The electronics of a spraying drone sit between two flat level plates, 50 mm apart. Four square aluminium bars, 50 mm wide, start 86 mm from the centre and run outwards between the plates, at right angles to each other. That leaves four open gaps, and I need a piece that closes one of them against spray mist and a washing hose.

Measure from the centre along the diagonal between two bars. The plates end at 130 mm. A post 8 mm wide stands on the diagonal from 112 mm outwards. Inside, cable gland nuts reach out to 107 mm, about 39 mm to one side of the diagonal.

The piece carries nothing but its own weight and 60 Hz vibration. It is fitted before the upper plate goes on and never comes off. We need 400 a year.

The wall has to stand between 107 and 112 mm, so I put its outer face at 109 mm. In 1 mm sheet that leaves 3 mm to the post and about 1 mm to the nuts. It is 49.5 mm high. At 50 mm it would take up the whole space between the plates and leave no play: a wall cut 0.1 mm too high would hold the upper plate off the bars. The sealant fills the 0.5 mm that this leaves.

It needs a face to bond to each bar. Tabs bent outwards would stick out past the plates' edge, so each end is folded back by 135° and runs inwards along the bar. The flat of each tab is 12 mm, which gives 12 × 49.5 mm for polyurethane sealant. More sealant runs along both plates. No screws are needed, as nothing pulls on the wall.

5052 takes this sharp fold with a 1 mm inside radius. Laser cutting and two bends need no special tool. The skin is anodised against the chemicals.

The model, in build123d:

```python
"""Bay wall."""

import math
from functools import cache
from build123d import *

WALL_R, WALL_T, WALL_TAB = 109, 1, 12  # four walls close the room between the plates from root to root
ROOT_W = 50
WALL_PLAY = 0.5  # the wall is this much lower than the room between the plates, and sealant fills it
WALL_BEND = 135
WALL_SETBACK = 2 * WALL_T * math.tan(math.radians(WALL_BEND / 2))
WALL_CORNER = WALL_R - ROOT_W / 2 * math.sqrt(2)  # where the wall's face would meet a root's side


@cache
def make_bay_wall():
    """It stands across a diagonal, with a tab bent back along each root."""
    run, t = (WALL_SETBACK + WALL_TAB) / math.sqrt(2), WALL_T
    side = [(WALL_R, WALL_CORNER), (WALL_R - run, WALL_CORNER - run), (WALL_R - run + t / math.sqrt(2), WALL_CORNER - run - t / math.sqrt(2)), (WALL_R - t, WALL_CORNER - WALL_SETBACK / 2)]
    with BuildPart() as wall:
        with BuildSketch() as section:
            Polygon(*side, *[(x, -y) for x, y in side[::-1]], align=None)
            fillet(section.vertices().group_by(Axis.X)[-2], t)
            fillet(section.vertices().group_by(Axis.X)[-1], 2 * t)
        extrude(amount=(ROOT_W - WALL_PLAY) / 2, both=True)
    return wall.part


result = make_bay_wall()
```
